- Corner upright in a carrier's welded stainless frame, between base plate and load plate. Datum: its foot and its outer face.
- A 6 mm cap with the load plate's screw sits on top, its underside 340 above the foot.
- Worst load 650 N downward, when the payload stands off centre and the vehicle brakes.
- A side panel 3 mm thick lies on the outer face. M4 x 16 screws enter from outside, 157 and 327 above the foot and 12.5 from the cross wall. The panel must lie flat, and there is no access behind.
- A cross wall touches one neighbouring face. Room: 40 x 40 in plan.
- Damp indoor air; 200 a year.

A tube suits this better than a solid bar or a folded angle: it has flat faces for wall and panel, and it closes under the cap. I take 25 x 25 x 2 square tube in 304, sawn to 340, so it welds to the stainless frame.

Load doesn't set the size. At a panel hole about 165 mm² of steel is left, and 650 N gives 4 MPa. The panel screws do. With no access behind, they go into M4 blind rivet nuts 11 long, and the 21 mm inside the tube leaves room for those and for the screw's end.

The two 6 mm holes are countersunk to 7, so that the nuts' small heads sink in and the panel lies flat. They are drilled after welding, which keeps their places true to the finished frame.

The model, in build123d:

```python
"""Post. Origin: the middle of the foot, z up; the outer face looks to +x, at x = 12.5."""

from build123d import *

TOP_Z = 388
COVER_T = 4
TRAY_Z = 26
TRAY_T = 4
TRAY_TOP = TRAY_Z + TRAY_T
PLATE_T = 8  # load plate
FRAME_TOP = TOP_Z - COVER_T - PLATE_T
POST, POST_WALL, POST_R, POST_CAP_T = 25, 2, 3, 6
POST_L = FRAME_TOP - POST_CAP_T - TRAY_TOP
SIDE_PANEL_Z = 272
SIDE_SCREW_PITCH = 170
RIVET_NUT_D = 6
RIVET_NUT_HEAD = 7
EAST = (1, 0, 0)
POST_HOLES = [SIDE_PANEL_Z - TRAY_TOP + s * SIDE_SCREW_PITCH / 2 for s in (-1, 1)]

with BuildPart() as post:
    with BuildSketch():
        RectangleRounded(POST, POST, POST_R)
        RectangleRounded(POST - 2 * POST_WALL, POST - 2 * POST_WALL, POST_R - POST_WALL, mode=Mode.SUBTRACT)
    extrude(amount=POST_L)
    with Locations(*[Plane((POST / 2, 0, z), z_dir=EAST) for z in POST_HOLES]):
        CounterSinkHole(RIVET_NUT_D / 2, RIVET_NUT_HEAD / 2, POST_WALL, 90)

result = post.part
```
